A drone's tail boom has a 16 mm carbon tube at its core, which carries all bending. This piece fairs the last 246 mm of it ahead of the tail. At both ends it continues a square outline of 30 × 30 mm with 5 mm corner radii, centred on the tube. A joining piece 14 mm long, which will be made to suit the bore, must go exactly 7 mm into each end and no further. A servo lead of three 1.1 mm wires runs inside. The only loads are air and handling. The piece sits so far aft that each gram needs about 1.5 g of ballast in the nose. It is used outdoors, two to an aircraft, ten a year.

Since the tube takes the bending, I make the wall a single printed bead, 0.4 mm. The shell then weighs about 110 mm × 0.4 mm × 246 mm × 1.07 g/cm³ = 11.6 g. Twice the wall would add as much again, and some 17 g of ballast with it. ASA suits the sun, and the square tube prints standing on end without support.

The joining pieces need a stop. A full inner ledge would cost weight all round, so there is only a bead in each of the four corners near each end, standing 0.75 mm in from the wall. The corners are the stiffest part of so thin a section. The bead rises and falls on slopes, which print unsupported, and meets the joining piece's tapered edge at 7.1 mm, which is half its length and 0.1 mm of play. For that the edge must stand 0.5 mm in from the wall: 0.1 mm of fit and 0.4 mm of taper. As drawn, the piece thus goes 0.1 mm further in than the brief allows. To stop it at 7 mm, the `PLAY / 2` that follows `FORMER_LENGTH / 2` must come out of `crest`, which moves each bead 0.1 mm toward its end. The flat sides stay clear for the lead.

The model, in build123d:

```python
"""Rear shell. The carbon tube's axis is the y axis, and z is up. y runs aft from the wing's leading edge, so the piece lies from 446 to 692.

A former is the joining piece that goes into each end.
"""

from build123d import *

PLAY = 0.2  # printed bores and sockets over what is bonded in them
BOOM, BOOM_R, BOOM_WALL = 30, 5, 0.4  # square, with round corners
BOOM_REAR = 692
BOOM_SPLIT = 446
FORMER_LENGTH = 14
FORMER_LEAD = 0.4
FORMER_STOP = 0.75
COLLAR_FOOT = 10
PLATE_LENGTH = 48
WINDOW_Z = -9
WINDOW_GABLE = 30
DOWN = (0, 0, -1)
FAR = 2000  # for cuts through everything


def block(xs, ys, zs, mode=Mode.ADD, on=Plane.XY):
    """A box between limits, measured on a plane."""
    with BuildPart() as box:
        with Locations(on.location * Pos(*(sum(limits) / 2 for limits in (xs, ys, zs)))):
            Box(*(abs(b - a) for a, b in (xs, ys, zs)))
    add(box.part, mode=mode)


def outline(plane, *points):
    with BuildSketch(plane) as sketch:
        with BuildLine():
            Polyline(*points, close=True)
        make_face()
    return sketch.sketch


def across(y):
    """The plane across the aircraft at y: its x is the aircraft's, its y is up and its normal points forward."""
    return Plane.XZ.offset(-y)


def boom_section(y, wall=0, size=BOOM, radius=BOOM_R, z=0):
    with BuildSketch(across(y)) as section:
        with Locations((0, z)):
            RectangleRounded(size - 2 * wall, size - 2 * wall, max(radius - wall, 0.1))
    return section.sketch


def boom_length(front, rear, wall=0, mode=Mode.ADD):
    extrude(boom_section(rear, wall), rear - front, dir=(0, -1, 0), mode=mode)


def former_stops(y, way):
    """A bead in each corner stops a former half-way into a piece's end."""
    crest = FORMER_LENGTH / 2 + PLAY / 2 + FORMER_STOP - (FORMER_LEAD + PLAY / 2)
    steps = [(y + way * (crest + k * (FORMER_STOP + 0.2)), BOOM_WALL + FORMER_STOP - abs(k) * (FORMER_STOP + 0.2)) for k in (-1, 0, 1)]
    flat = BOOM / 2 - BOOM_R - 1
    with BuildPart() as beads:
        boom_length(*sorted((steps[0][0], steps[2][0])), BOOM_WALL - 0.3)
        loft([boom_section(*step) for step in steps], ruled=True, mode=Mode.SUBTRACT)
        block((-flat, flat), (-FAR, FAR), (-BOOM, BOOM), Mode.SUBTRACT)
        block((-BOOM, BOOM), (-FAR, FAR), (-flat, flat), Mode.SUBTRACT)
    add(beads.part)


front = BOOM_SPLIT
rear = BOOM_REAR
motor = None
lead = 0

with BuildPart() as shell:
    boom_length(front, rear)
    boom_length(front, rear, BOOM_WALL, Mode.SUBTRACT)
    former_stops(front, 1)
    former_stops(rear, -1)
    if motor:
        x, y = BOOM / 2, lead * (PLATE_LENGTH / 2 + PLAY)
        point = motor + y + lead * WINDOW_GABLE
        window = outline(Plane.YZ, (motor - y, WINDOW_Z), (motor + y, WINDOW_Z), (motor + y + lead * BOOM, WINDOW_Z - BOOM), (motor - y, WINDOW_Z - BOOM))
        extrude(window, BOOM, both=True, mode=Mode.SUBTRACT)
        extrude(outline(Plane.XY.offset(-COLLAR_FOOT), (x, motor + y), (3, point), (-3, point), (-x, motor + y)), BOOM, dir=DOWN, mode=Mode.SUBTRACT)

result = shell.part
```
